A small swivel pin joins the front caster of a floor-cleaning robot to its chassis. Measured up from the pin's lower end, in mm:
- 0 to 7: a blind bore of 4.0 in the caster's nylon fork, where the pin must stay fast.
- 7 to 17: a plain socket in the chassis, 4.3 at its mouth and 4.1 at the top, where it turns freely.
- Above 17: a DIN 6799 clip of size 3.2, 0.6 thick, keeps the caster from falling out.
- The wheel's axle lies 14 below the lower end and 6 to one side. It takes 20 N upward and 20 N from the side at a threshold.
- Mop water and hair reach it.
- 60,000 a year.

The worst bending is at the socket's mouth: 20 N × 21 mm from the side plus 20 N × 6 mm from the offset, 540 N·mm. On a 4 mm pin that is 540 / 6.28 = 86 MPa, which stainless steel carries easily. Type 304 also stands the mop water.

The pin is 19.5 mm long and has no diameter much above its wire, so it is headed cold and its details are rolled, without chips. A knurl over the lowest 6.5 mm stands at 4.2 mm in the fork's 4.0 bore. Its first 0.5 mm tapers down to 3.6 at the foot, so that it enters straight and doesn't shave the nylon. Above it the plain 4 mm shank turns in the socket.

The knurl needs that height to hold surely. A moulded bore can come out 0.05 wide, and damp nylon swells by about 0.7%, which opens it by another 0.03. A knurl with only 0.06 mm over the bore's diameter would then be loose, and the caster could drop off when the robot is lifted. 4.2 mm leaves 0.12 mm of bite in that worst case and can still be rolled up from the 4 mm wire.

The clip's groove begins at 17.2, just clear of the socket. It is 3.2 mm across and 0.65 wide for a 0.6 clip. Another 1.65 mm of pin stands beyond it as a shoulder, with a 0.3 chamfer for assembly.

CAD program (OpenSCAD, mm):

```openscad
// Caster stem. Knurled into the fork, with a groove for its clip.

$fn = 96;

socket_top = 43;
stem_d = 4;
stem_foot = 26;
stem_knurl = 4.2;  // the knurl bites even in a wide, damp bore
stem_groove = [3.2, 0.65];  // diameter, width
stem_end = 45.5;

r = stem_d / 2;
knurl = stem_knurl / 2;
neck = stem_groove[0] / 2;
wide = stem_groove[1];
groove = socket_top + 0.2 - stem_foot;
end = stem_end - stem_foot;

// A profile of (radius, z) corners revolved about z.
rotate_extrude()
    polygon([
        [0, 0],
        [r - 0.2, 0],
        [knurl, 0.5],
        [knurl, 6.5],
        [r, 6.8],
        [r, groove],
        [neck, groove],
        [neck, groove + wide],
        [r, groove + wide],
        [r, end - 0.3],
        [r - 0.3, end],
        [0, end]
    ]);
```
